Design the terminal that joins an underground cable to a bolted joint at 35 kV.

- Current: 600 A continuous at 2 A/mm² or less; 25 kA for 10 cycles.
- Conductor: aluminium, 450 kcmil stranded or 500 to 550 kcmil compact, up to 19.7 mm across. The joint to it is permanent and made in the field.
- Datum: axis of the clamping stud, with the cable running down. The stud's collar is 17.8 mm across.
- Clamp: two flat metal faces, 30 mm across, press on the terminal with up to 29 kN. The space between the cones there is 13.2 mm wide and 35 mm across.
- A rubber slot 30.5 mm wide must grip the flat part's edges. A stop lies 27 mm below the datum.
- Chamber below the stop: 40 mm across at its top, widening to 54 mm over the first 20 mm. The cable adapter can come up to 153 mm below the datum.
- Yearly quantity: 30,000.

Aluminium 1350 matches the conductor and is soft enough to crimp. The piece is turned from a bar slug, then its two faces are milled flat and it is tinned.

The barrel is 38 mm across with a 20.5 mm bore, 95 mm deep and chamfered for the strands. Its 804 mm² carries 0.75 A/mm². It ends 132 mm below the datum, which leaves 21 mm for growth in crimping.

The spade is 12.7 mm thick, so it slides into the 13.2 mm space, and 32 mm wide, so the slot grips it. Its 395 mm² carries 1.5 A/mm². Beside the 18 mm hole 167 mm² remains, but about half the current has left by then: 1.8 A/mm².

The clamp presses on about 450 mm², or 64 MPa. On average that is below the yield of temper H14, about 95 MPa, though the hole's edge will bed in.

The barrel's shoulder meets the stop at 27 mm. The tip has cut corners and 1.5 mm lead-ins to find the slot.

CAD program (OpenSCAD, mm):

```openscad
// Lug.

$fn = 96;
eps = 0.01;

DRILL_POINT = tan(20);
SPADE_W = 32;
SPADE_TOP = 16;
SPADE_CHAMFER = 8.5;
SPADE_BLEND = 6;
LUG_HOLE = 18;
SPADE_T = 12.7;
SPADE_LEAD = 1.5;
BARREL_D = 38;
BARREL_TOP = -27;
BARREL_END = -132;
BARREL_EDGE = 1.5;
BARREL_BORE = 20.5;  // 450 kcmil stranded or 500 to 550 kcmil compact
BARREL_DEPTH = 95;

// Points of an arc about (x, z), from angle a0 to a1
function arc(x, z, radius, a0, a1) =
    let (steps = ceil(abs(a1 - a0) * $fn / 360))
    [for (i = [0 : steps])
        let (a = a0 + (a1 - a0) * i / steps)
        [x + radius * cos(a), z + radius * sin(a)]];

// The outline (radius, z) of the lug as it is turned, from the spade's tip down
module lug_outline() {
    spade = SPADE_W / 2;
    barrel = BARREL_D / 2;
    setback = SPADE_BLEND * tan(22.5);  // from a chamfer's corner to the start of its blend

    polygon(concat(
        [[0, SPADE_TOP]],
        arc(spade - SPADE_CHAMFER - setback, SPADE_TOP - SPADE_BLEND, SPADE_BLEND, 90, 45),
        arc(spade - SPADE_BLEND, SPADE_TOP - SPADE_CHAMFER - setback, SPADE_BLEND, 45, 0),
        [[spade, BARREL_TOP]],
        arc(barrel - BARREL_EDGE, BARREL_TOP - BARREL_EDGE, BARREL_EDGE, 90, 0),
        arc(barrel - BARREL_EDGE, BARREL_END + BARREL_EDGE, BARREL_EDGE, 0, -90),
        [[0, BARREL_END]]
    ));
}

// What is cut from one side of the spade: the flat and the lead at its tip
module spade_side() {
    translate([SPADE_T / 2, -BARREL_D / 2, BARREL_TOP])
        cube([BARREL_D, BARREL_D, SPADE_TOP - BARREL_TOP + eps]);
    translate([SPADE_T / 2, 0, SPADE_TOP])
        rotate([90, 0, 0])
            linear_extrude(SPADE_W, center = true)
                polygon([[eps, eps], [-SPADE_LEAD - eps, eps], [eps, -SPADE_LEAD - eps]]);
}

// Bore with a lead-in for the strands
module barrel_bore() {
    bore = BARREL_BORE / 2;
    floor_z = BARREL_END + BARREL_DEPTH;

    rotate_extrude()
        polygon([
            [0, BARREL_END - eps],
            [bore + BARREL_EDGE + eps, BARREL_END - eps],
            [bore, BARREL_END + BARREL_EDGE],
            [bore, floor_z],
            [0, floor_z + bore * DRILL_POINT]
        ]);
}

difference() {
    rotate_extrude() lug_outline();

    // Spade
    spade_side();
    mirror([1, 0, 0]) spade_side();
    rotate([0, 90, 0])
        cylinder(d = LUG_HOLE, h = BARREL_D, center = true);

    barrel_bore();
}
```
